Before a shot, a 25 mm ice ball of 7.5 g must rest above a launcher's barrel, and then be let through by air that pushes with 13 N or more. The ball rolls in from the side and drops about 73 mm onto its seat, which must catch it. The ring that holds it lies between two metal faces: above is a flat face with a 26 mm bore, below a recess 42 mm across and 1.6 mm deep. Under the recess the hole is 31 mm wide for another 5.4 mm, then tapers to 26 mm. The same ring must seal that joint against 4 bar. It meets ice and melt water at every shot, and a machine needs one, so 20 a year and spares.

One flat piece can both hold and seal if it is soft, and silicone stays soft against ice. It is cut by laser from 2 mm sheet, with no tool to pay for.

In the 1.6 mm recess the rim is squeezed by 0.4 mm, a fifth of its thickness, and seals the joint. The rim is 41 mm across outside, which leaves 0.5 mm a side for it to spread, and 31 mm inside.

Six tongues, 6 mm wide, reach in to a 21 mm circle. The 25 mm ball sits on them with its centre 6.8 mm above their edge. I estimate that they fold at about 8 N, far above the ball's 0.07 N weight and below the weakest shot; this is to be tested. The drop asks more than the weight: 0.074 N over 73 mm brings 5.4 mJ. If the force rises evenly to 8 N over 5 mm, the tongues take up 20 mJ before they fold, and catch the ball at about 4 N. That leaves a factor of two, so the test must include a dropped ball.

Folded down, a tongue is 5 mm long and 2 mm thick. It fits the 5.4 mm deep relief, where 3 mm are free beside the ball. Roots are rounded by 1 mm against tearing.

The part in CadQuery (millimetres):

```python
"""Ball ring. Its rim seals the joint between the two metal faces; six tongues hold the ball, and fold into the relief below at about 8 N, by estimate."""

import math
import cadquery as cq

RING_D = 42
RING_ROOT = 31
RING_BORE = 21
RING_T = 2

tongues = (
    cq.Workplane("XY")
    .polarArray(RING_BORE / 2 + 4, 0, 360, 6)
    .rect(8, 6)
    .extrude(RING_T)
    .edges("|Z")
    .fillet(1.5)
)

ring = (
    cq.Workplane("XY")
    .circle(RING_D / 2 - 0.5)
    .circle(RING_ROOT / 2)
    .extrude(RING_T)
    .union(tongues)
    .edges("|Z")
    .filter(lambda e: abs(math.hypot(e.Center().x, e.Center().y) - RING_ROOT / 2) < 0.01)
    .fillet(1)
)

result = ring
```
